A prosthetic foot has an exchangeable heel wedge, which needs a seat on the arch of the sole spring. x is from the toe tip, heights from the ball of the sole, with the heel's contact point 7.8 mm higher.

- Sole's top face: 13.4 mm high at x 155, 14.2 at x 172, 12.6 at x 193. It is at least 45 mm wide. The seat is glued on and must not be screwed.
- Two 5 mm studs on the sole, on the centreline at x 162.3 and 185.1, end 15.1 mm high.
- The wedge's base is 15.3 mm high and runs from x 153.3 to 194, about 36 mm wide. It narrows by about 0.5 mm on every side up to a height of 17.4 mm in front and 18.4 mm behind.
- The wedge is pressed down at heel strike. At toe-off nothing presses on it, and it must stay in.
- A prosthetist changes it by hand.
- The sole bends under the seat at every step, in fresh and salt water.

A seat that bends with the sole and lets a wedge snap in by hand has to be rubber. I press it in chloroprene (CR), which takes glue and bears sea water.

The pocket copies the wedge's flared base with 0.05 mm of play, so its rim closes in by about half a millimetre all round. That undercut alone holds the wedge at toe-off. It is small enough for the rubber to stretch over the wedge, and to strip off the mould core.

The floor is 1 mm thick over the arch's crest, leaving the height to the wedge. Two 5.2 mm holes fit over the studs and place the seat while the glue sets. Outside, the wall spreads into a skirt for more bond area, about 43 mm wide and 56 mm long, which stays on the sole. Its edge is cut off blunt, since in front it would feather out. The rim's outer edge is rounded to 1 mm.

The part in CadQuery (millimetres):

```python
"""Cradle."""

import cadquery as cq

GLUE_LINE = 0.1
BASE_TOP = [(-1, 12), (19, 8.4), (41, 5.7), (75, 4.2), (94, 5), (117, 7.4), (140, 11.1), (155, 13.4), (172, 14.2), (193, 12.6), (208, 10.8), (221, 9.9), (236, 11.1)]
STUD_D = 5
END_BULGE, CORNER_R = 4.5, 4
SIDE_BULGE = 0.5
WEDGE_FLOOR_Z = 15.3
WEDGE_FOOT = [((153.3, WEDGE_FLOOR_Z), (194, WEDGE_FLOOR_Z), 17.4, 17.2), ((153.9, 17.4), (193.4, 18.4), 16.9, 16.6)]  # it flares under the cradle's rim
CELL_PITCH = (11.4, 10.2)
CRADLE_SKIRT = [((142.5, 10.8), (205.4, 10.8), 23.2, 23.2), ((148.6, 14.6), (199.8, 14.6), 21.1, 21.1), ((152.4, 19), (195.4, 19), 18.7, 18.7)]
CRADLE_LANDS = ((147.4, 0), (203, 0), 21, 21.4)  # the skirt's blunt edge; in front it would feather out
CRADLE_RIM = [(140, 16.2), (178, 18.6), (208, 17.3)]
CRADLE_EDGE_R, CRADLE_PLAY = 1, 0.05
FAR = 60  # how far tool bodies reach past the piece


def stud_places():
    """Under the wedge's front and rear middle cells."""
    middle = (WEDGE_FOOT[0][0][0] + WEDGE_FOOT[0][1][0]) / 2
    return [(middle + i * CELL_PITCH[0], 0) for i in (-1, 1)]


def heel_section(front, rear, front_w, rear_w, grow=0):
    """A section of the wedge or the cradle: bulging sides and ends, and round corners."""
    start, along = cq.Vector(front[0], 0, front[1]), cq.Vector(rear[0] - front[0], 0, rear[1] - front[1])
    a, b = (END_BULGE - grow, front_w + grow), (along.Length - END_BULGE + grow, rear_w + grow)
    section = (
        cq.Workplane(cq.Plane(start, along, along.cross(cq.Vector(0, 1, 0))))
        .moveTo(*a)
        .sagittaArc(b, SIDE_BULGE)
        .threePointArc((along.Length + grow, 0), (b[0], -b[1]))
        .sagittaArc((a[0], -a[1]), SIDE_BULGE)
        .threePointArc((-grow, 0), a)
        .close()
        .val()
    )
    return section.fillet2D(CORNER_R + grow, section.Vertices())


def upright(section):
    """A section drawn straight up."""
    return cq.Solid.extrudeLinear(section, [], cq.Vector(0, 0, FAR))


# between the base's top face and the rim
side = (
    cq.Workplane("XZ")
    .spline([(x, z + GLUE_LINE) for x, z in BASE_TOP])
    .lineTo(*CRADLE_RIM[2])
    .threePointArc(CRADLE_RIM[1], CRADLE_RIM[0])
    .close()
    .extrude(FAR, both=True)
)

pocket = [heel_section(*row, grow=CRADLE_PLAY) for row in WEDGE_FOOT]
studs = cq.Workplane("XY").pushPoints(stud_places()).circle(STUD_D / 2 + GLUE_LINE).extrude(FAR)

cradle = (
    cq.Workplane(obj=cq.Solid.makeLoft([heel_section(*row) for row in CRADLE_SKIRT]))
    .intersect(cq.Workplane(obj=upright(heel_section(*CRADLE_LANDS))))
    .intersect(side)
    .faces(">Z")
    .edges()
    .fillet(CRADLE_EDGE_R)
    .cut(cq.Workplane(obj=cq.Solid.makeLoft(pocket)))
    .cut(cq.Workplane(obj=upright(pocket[1])))
    .cut(studs)
)

result = cradle
```
